- Job: drives both fingers of an electric gripper, and must hold them shut with the motor off.
- Two bronze gear sectors mesh with it from opposite sides: module 1, 20° pressure angle, cut for a right-hand worm, 44 teeth to the full circle, pivots 30.6 mm from its axis, level with z = 29.5. Tooth tips at the throat: radius 23.
- Datum z = 0: motor end. Bearing bores:
  - 8 mm, z 0–5
  - thrust bearing 9 mm, pressing on the worm at z 13
  - thrust bearing 6 mm with a 0.5 mm shim, pressing at z 43.95
  - 5 mm, z 53.5–58.5
- Motor shaft: Ø5, 9 mm long, with a cross pin Ø2 x 7.6 centred at z 1.6.
- Casing walls stand 10.2 mm from the axis.
- Load: 1.8 N m and 1,230 N along the axis, either way. Greased, often stalled at full grip.
- 600 a year.

The centre distance less the sector's 22 mm pitch radius leaves a pitch radius of 8.6 mm. One start gives a lead angle of atan(0.5/8.6) = 3.3°, which locks down to a friction of about 0.055; two starts would double the angle and could run back. The tips then reach 9.6 mm, 0.6 mm clear of the casing.

The thread is 19 mm long, because the sectors' tips stay within its reach for √(23² – 21²) = 9.4 mm either side of the middle. Ø14.4 shoulders pass the thrust to the bearings. The sectors push from opposite sides, so their sideways forces cancel and slim journals suffice.

It is 42CrMo4, since it slides on bronze under full load. Thread and journals are turned in one chucking; then the thread is hardened and polished. Hardening warps the worm a little, so the journals are ground last, with the thread's outside clocked true. The motor shaft enters a Ø5 socket, and its pin drives in a 2 mm slot, so the motor pulls out without tools on the worm.

The part in build123d (millimetres):

```python
"""Worm. Single start, right hand; a groove lies on +x level with the sectors' pivots. The brief's z = 0, the motor end, is z = 41 here."""

import math
from types import SimpleNamespace as Sizes
from build123d import *

CASE_BRIDGE = (8.5, 89.5)
CRANK_PIVOT = (30.6, 70.5)
MODULE = 1
SECTOR_TEETH = 44
PRESSURE_ANGLE = 20
SECTOR_R = MODULE * SECTOR_TEETH / 2
WORM_R, WORM_LEAD = CRANK_PIVOT[0] - SECTOR_R, math.pi * MODULE
WORM = Sizes(foot=41, step=46, thread=(61, 80), neck=94.5, top=99.5, float=0.05)  # float is the worm's end play; the radial bearings sit tight on the worm and slide in their housings
WORM_BOSS = (9.9, 50)
THRUST_SEAT, SHIM = 1, (6, 12, 0.5)  # depth of the thrust bearings' recesses; the shim is picked, 0.2 to 0.8 thick, to leave the worm its float
THRUST = Sizes(bore=6, d=14, high=5, washer=1.5, z=CASE_BRIDGE[1] + THRUST_SEAT - WORM.float - 5)  # F6-14M takes the worm's 1230 N in closing
LOWER_THRUST = Sizes(bore=9, d=17, high=5, washer=1.5, z=WORM_BOSS[1] - THRUST_SEAT + 5)  # and F9-17M, turned over, in opening
BEARINGS = {"6805": (25, 37, 7), "6802": (15, 24, 5), "688": (8, 16, 5), "685": (5, 11, 5)}
JOURNAL_GRIP = 0.006  # k5, on the worm
UP = (Align.CENTER, Align.CENTER, Align.MIN)


def broken(points):
    """A closed outline; a third number chamfers that corner."""
    out = []
    for before, here, after in zip(points[-1:] + points[:-1], points, points[1:] + points[:1]):
        if len(here) == 2:
            out.append(tuple(here))
            continue
        for other in (before, after):
            run = math.dist(here[:2], other[:2])
            out.append(tuple(h + (o - h) * here[2] / run for h, o in zip(here[:2], other[:2])))
    return out


def outline(points, plane=Plane.XZ):
    with BuildSketch(plane) as sketch:
        with BuildLine():
            Polyline(*broken(list(points)), close=True)
        make_face()
    return sketch.sketch


WORM_TIP, WORM_ROOT = WORM_R + MODULE, WORM_R - 1.25 * MODULE
WORM_SOCKET, FLANK_SLOPE = 11, math.tan(math.radians(PRESSURE_ANGLE))
DOG = Sizes(d=2, long=7.6, deep=3.2)  # the motor shaft's cross pin and its slot in the worm
WORM_GROOVE = WORM_LEAD / 2 - 2 * 1.25 * MODULE * FLANK_SLOPE  # width at the root


def worm_journals():
    """Diameter, from and to."""
    seats = ((BEARINGS["688"][0], WORM.foot, WORM.step), (LOWER_THRUST.bore, WORM.step, LOWER_THRUST.z), (THRUST.bore, THRUST.z - SHIM[2], WORM.neck), (BEARINGS["685"][0], WORM.neck, WORM.top))
    return [(bore + JOURNAL_GRIP, low, high) for bore, low, high in seats]


def worm_outline():
    (low, high), neck = WORM.thread, WORM_ROOT - 0.15
    (lower, foot, _), (under, _, collar), (over, shoulder, _), (upper, _, top) = ((d / 2, *span) for d, *span in worm_journals())
    return [(2.5, foot, 0.3), (lower, foot, 0.3), (lower, WORM.step), (under, WORM.step, 0.2), (under, collar), (neck, collar), (neck, low), (WORM_TIP, low), (WORM_TIP, high), (neck, high), (neck, shoulder),
            (over, shoulder), (over, WORM.neck, 0.2), (upper, WORM.neck), (upper, top, 0.3), (0, top), (0, foot + WORM_SOCKET), (2.5, foot + WORM_SOCKET)]


wide = WORM_GROOVE / 2 + (WORM_TIP + 0.3 - WORM_ROOT) * FLANK_SLOPE
section = outline([(WORM_ROOT, -WORM_GROOVE / 2), (WORM_TIP + 0.3, -wide), (WORM_TIP + 0.3, wide), (WORM_ROOT, WORM_GROOVE / 2)])
with BuildPart() as turn:
    sweep(section, Helix(WORM_LEAD, WORM_LEAD, WORM_R), is_frenet=True)
with BuildPart() as worm:
    revolve(Rot(0, 0, 100) * outline(worm_outline()), Axis.Z)
    for k in range(-4, 4):
        add(Pos(0, 0, CRANK_PIVOT[1] + k * WORM_LEAD) * turn.part, mode=Mode.SUBTRACT)
    with Locations((0, 0, WORM.foot)):
        Box(2 * WORM_TIP, DOG.d, DOG.deep, align=UP, mode=Mode.SUBTRACT)

result = worm.part
```
